This gear ends the reduction in a solar toy rover and turns its main shaft. Distances along the shaft are from the body's mid-plane.
- Shaft: hexagon steel bar, 2.44 to 2.50 mm across flats, slid through by a child.
- Driven at 4:1 by a 10-tooth pinion, module 0.5, profile shift +0.3, 12.5 mm away, with teeth from 4.9 to 7.7 mm.
- Drives a 22-tooth gear, profile shift −0.1, 15.3 mm away.
- Bearing: a plain bore of 5.15 mm in the body, from 7.4 to 14.4 mm, slightly wider at its inner mouth.
- A rib of the body at 5.6 mm and the bearing's face at 7.4 mm limit its travel.
- 27 rpm; 7 mN m running, 20 mN m with the motor stalled.
- Light grease, 100,000 a year.

The stalled torque puts 20 / 10 = 2 N on a tooth, so the teeth can be narrow. What counts is low friction from a weak motor. I mould the gear in acetal.

The ratio gives 40 teeth. A profile shift of −0.3 cancels the pinion's and keeps the centres at 12.5 mm. The face is 1.6 mm wide, which leaves 0.1 mm on each side between rib and bearing.

A hexagon bar would run on its corners, so the gear brings its own round journal: a hub 5.0 mm across at its end, drafted like its bore, that fills the bearing to 0.1 mm short of the outside. The hexagon in it is 2.6 mm across flats, so the bar slides. It is straight for the first 3 mm, where it drives, and opens slightly beyond so that the mould's pin releases. The gate sits in a dimple 0.4 mm deep, which sinks its stub below the face.

CAD program (build123d, mm):

```python
"""Output gear. Its round hub runs in the left shell and the main shaft slides through it; a boss and a rib of the shells keep it in mesh.

z = 0 is the toothed face that looks at the rib, 5.7 mm from the body's mid-plane; z runs outward along the hub.
"""

from math import acos, cos, degrees, pi, radians, sin, tan
from build123d import *

DRAFT = 0.6  # degrees; faces up to 3 mm deep go without
SLOPE = tan(radians(DRAFT))
END_PLAY = 0.1
LEAD = 0.3  # lead-in chamfer
SEAT_L = 3.0
DIMPLE_D, DIMPLE_DEEP = 1.6, 0.4  # sinks a gate's stub, 0.3 at most, under the face
HEX_AF = 2.5
HEX_PLAY = 0.1
OUTPUT_HUB_D = 5.0
INNER_MODULE = 0.5
INNER_THIN = 0.05
SHIFT = 0.3
SPUR_TEETH = 40
SPUR_FACE, SPUR_STEP, FIRST_SPUR_X = 1.6, 2.4, 0.9
WEB_GATE_R = 5.2
BODY_X = 14.4
UP = (0, 0, 1)


def polar(radius, angle, origin=(0, 0)):
    return origin[0] + radius * cos(radians(angle)), origin[1] + radius * sin(radians(angle))


OUTPUT_X = FIRST_SPUR_X + 2 * SPUR_STEP


def plan(z):
    return Plane.XY.offset(z)


def turned(at, way, profile):
    """A round feature: profile is (radius, distance along way)."""
    face = Face(Wire.make_polygon([(r, 0, h) for r, h in [(0, profile[0][1]), *profile, (0, profile[-1][1])]]))
    return Solid.revolve(face, 360, Axis.Z).moved(Plane(at, z_dir=way).location)


def boss(at, way, d, length, slope=SLOPE):
    """Drafted, d across at its far end."""
    return turned(at, way, [(d / 2 + length * slope, 0), (d / 2, length)])


def dimple(at, way):
    """A gate lies in its floor."""
    return turned(at, way, [(DIMPLE_D / 2, 0), (DIMPLE_D / 2 - DIMPLE_DEEP / 2, DIMPLE_DEEP)])


def hexagon(plane, across_flats, at=(0, 0), turn=0):
    with BuildSketch(plane) as sketch:
        with Locations(at):
            RegularPolygon(across_flats / 2, 6, major_radius=False, rotation=turn)
    return sketch.sketch


def teeth(z, module, count, thin, shift=0, shrink=0, blunt=False):
    """Outline of a 20 degree involute gear at height z; one tooth points along +x."""
    pitch, pressure = module * count / 2, radians(20)
    base, tip, root = pitch * cos(pressure), pitch + module * (1 + shift) - shrink, pitch - module * (1.25 - shift) - shrink
    thick = module * (pi / 2 + 2 * shift * tan(pressure)) - thin - 2 * shrink

    def half(r):
        roll = acos(min(base / r, 1))
        return degrees(thick / (2 * pitch) + tan(pressure) - pressure - tan(roll) + roll)

    low, top = max(base, root), tip - 0.1 * module * blunt
    with BuildSketch(plan(z)) as sketch:
        with BuildLine():
            for a in [360 * k / count for k in range(count)]:
                for s in (-1, 1):
                    ThreePointArc(*[polar(r, a + s * half(r)) for r in (low, (low + top) / 2, top)])
                    if low > root:
                        Line(polar(root, a + s * half(low)), polar(low, a + s * half(low)))
                ThreePointArc(polar(top, a - half(top)), polar(tip, a), polar(top, a + half(top)))
                ThreePointArc(polar(root, a + half(low)), polar(root, a + 180 / count), polar(root, a + 360 / count - half(low)))
        make_face()
    return sketch.sketch


def spur_teeth(z):
    return teeth(z, INNER_MODULE, SPUR_TEETH, INNER_THIN, -SHIFT)


hub = BODY_X - END_PLAY - OUTPUT_X
rings = ((0, 2 * LEAD), (LEAD, 0), (SEAT_L, 0), (hub, 2 * (hub - SEAT_L) * SLOPE))
with BuildPart() as gear:
    extrude(spur_teeth(0), SPUR_FACE)
    add(boss((0, 0, 0), UP, OUTPUT_HUB_D, hub))
    chamfer(gear.edges().group_by(Axis.Z)[-1], 0.2)
    loft([hexagon(plan(z), HEX_AF + HEX_PLAY + wider) for z, wider in rings], ruled=True, mode=Mode.SUBTRACT)
    add(dimple((WEB_GATE_R, 0, 0), UP), mode=Mode.SUBTRACT)

result = gear.part
```
